- Carries 30 A from a stranded copper cable of 4 or 6 mm² to a spring band that grips a 4 ±0.1 mm pin. Cable to pin may take 0.5 mΩ in all.
- Datum: the housing's lip, which stops the socket's front end. The lip's hole is 4.3 mm.
- The housing's bore is 5.4 mm at the lip, 5.8 mm at 18.5 mm behind it and over 8 mm from 21.5 mm.
- Spring band: 8.0 mm long and 4.6 mm outside, with end rings 0.15 mm thick. It sits just inside the front end and must not shift either way.
- Retaining fingers, 5.4 mm across inside, close 23.9 mm behind the lip. They can lift 0.4 mm as the socket is pushed in from the rear. They must then hold it against 50 N.
- Crews crimp it on site in a nest 4 mm wide.
- 2,000,000 a year, at low cost.

Resistance comes first, so this is pure copper, tinned. A progressive die stamps it from 0.35 mm strip and rolls it into a 5.3 mm tube with an open seam. The tube has 5.4 mm² of section, so its 21 mm behind the contact point takes only 0.07 mΩ.

The rim is turned in to a 4.2 mm hole with a square inner shoulder. That stops the band from being drawn out, and three dimples 0.15 mm deep stop it from behind.

Four lances rise 0.4 mm toward the rear and end at 23.6 mm, 0.3 mm short of the fingers. At 50 N each takes 12.5 N on a 0.4 mm lever. With the direct push, that makes about 190 MPa at a root 1.5 mm wide, so the strip must be cold-worked.

A half-round neck leads to the open crimp barrel, 4 mm wide at its floor and 5.3 mm between the wings. Its 4 mm wings curl into the strands, and four shallow grooves bite them.

The part in CadQuery (millimetres):

```python
"""Socket."""

from math import cos, radians, sin
import cadquery as cq

SOCKET_L, SOCKET_T, TUBE_R, TUBE_L, SEAM = 33.65, 0.35, 2.65, 26, 0.05
RIM_L, RIM_IN = 0.5, 0.2
LANCE_ANGLES, LANCE_ARC, LANCE_ROOT, LANCE_L, LANCE_RISE = (-120, -60, 60, 120), 34, 21.4, 2.2, 0.4
DIMPLE_ANGLES, DIMPLE_ARC, DIMPLE_Z, DIMPLE_L, DIMPLE_DEPTH = (-120, 0, 120), 22, 8.55, 1.7, 0.15
NECK_Z, CRIMP_R, CRIMP_L, WING_FLARE, WING_L, WING_BEVEL = 27, 2, 4.5, 15, 4, 0.2
SERRATIONS, SERRATION_PITCH, SERRATION_W, SERRATION_DEPTH, SERRATION_UP = 4, 0.9, 0.3, 0.05, 2.5
TUBE_BORE_R, CRIMP_Z = TUBE_R - SOCKET_T, SOCKET_L - CRIMP_L


def trough(z, r, legs, flare, wall=SOCKET_T):
    """A U section at height z, open toward +Y, with the outside radius r and straight legs."""
    c, s = cos(radians(flare)), sin(radians(flare))
    bore = r - wall
    return (
        cq.Workplane("XY", origin=(0, 0, z))
        .moveTo(-r * c - legs * s, -r * s + legs * c)
        .lineTo(-r * c, -r * s)
        .threePointArc((0, -r), (r * c, -r * s))
        .lineTo(r * c + legs * s, -r * s + legs * c)
        .lineTo(bore * c + legs * s, -bore * s + legs * c)
        .lineTo(bore * c, -bore * s)
        .threePointArc((0, -bore), (-bore * c, -bore * s))
        .lineTo(-bore * c - legs * s, -bore * s + legs * c)
        .close()
    )


def wall_patch(arc, z, length, front=0, rear=0):
    """A patch of the tube's wall about its spine, with its front and rear ends pushed outward."""
    return (
        cq.Workplane("XZ")
        .polyline([(TUBE_BORE_R + front, z), (TUBE_R + front, z), (TUBE_R + rear, z + length), (TUBE_BORE_R + rear, z + length)])
        .close()
        .revolve(arc, (0, 0, 0), (0, 1, 0))
        .rotate((0, 0, 0), (0, 0, 1), -90 - arc / 2)
    )


lip = TUBE_BORE_R - RIM_IN
lance, dimple = (LANCE_ARC, LANCE_ROOT, LANCE_L), (DIMPLE_ARC, DIMPLE_Z, DIMPLE_L)

# Rolled tube with its seam; the rim is turned in to a square shoulder before the band, and leads the pin in
section = (
    cq.Sketch()
    .polygon([(lip + 0.1, 0), (TUBE_R - RIM_IN, 0), (TUBE_R, RIM_L), (TUBE_R, TUBE_L), (TUBE_BORE_R, TUBE_L),
              (TUBE_BORE_R, RIM_L), (lip, RIM_L), (lip, RIM_IN), (lip + 0.1, 0)])
    .vertices(cq.NearestToPointSelector((TUBE_R, RIM_L, 0)))
    .fillet(2)
    .reset()
)
socket = (
    cq.Workplane("XZ")
    .placeSketch(section)
    .revolve(360, (0, 0, 0), (0, 1, 0))
    .cut(cq.Workplane("XY").box(SEAM, 2 * TUBE_R, TUBE_L, centered=(True, False, False)))
)

# Lances stand out toward the rear; dimples stop the band
for angles, patch, ends in ((LANCE_ANGLES, lance, (0, LANCE_RISE)), (DIMPLE_ANGLES, dimple, (-DIMPLE_DEPTH, -DIMPLE_DEPTH))):
    window, pushed = wall_patch(*patch), wall_patch(*patch, *ends)
    for angle in angles:
        socket = socket.cut(window.rotate((0, 0, 0), (0, 0, 1), angle))
        socket = socket.union(pushed.rotate((0, 0, 0), (0, 0, 1), angle))

# The neck keeps half the tube's girth as it narrows to the crimp barrel
sides = radians(90) * (TUBE_R - SOCKET_T / 2) - radians(90 - WING_FLARE) * (CRIMP_R - SOCKET_T / 2)
neck = cq.Solid.makeLoft(
    [
        trough(TUBE_L, TUBE_R, 0.1, 2).val(),
        trough(NECK_Z, TUBE_R, 0.1, 2).val(),
        trough(CRIMP_Z, CRIMP_R, sides, WING_FLARE).val(),
    ],
    True,
)
socket = socket.union(cq.Workplane(obj=neck))

# Crimp barrel for 4 to 6 mm2 (IEC 60228 class 5): 4 wide in the die's nest, 5.3 between its bevelled wings
barrel = trough(CRIMP_Z, CRIMP_R, WING_L, WING_FLARE).extrude(CRIMP_L).edges("<X or >X").chamfer(WING_BEVEL)
socket = socket.union(barrel)
for n in range(SERRATIONS):
    z = SOCKET_L - CRIMP_L / 2 + (n - (SERRATIONS - 1) / 2) * SERRATION_PITCH
    groove = trough(z, CRIMP_R - SOCKET_T + SERRATION_DEPTH, SERRATION_UP, WING_FLARE)
    socket = socket.cut(groove.extrude(SERRATION_W / 2, both=True))

result = socket
```
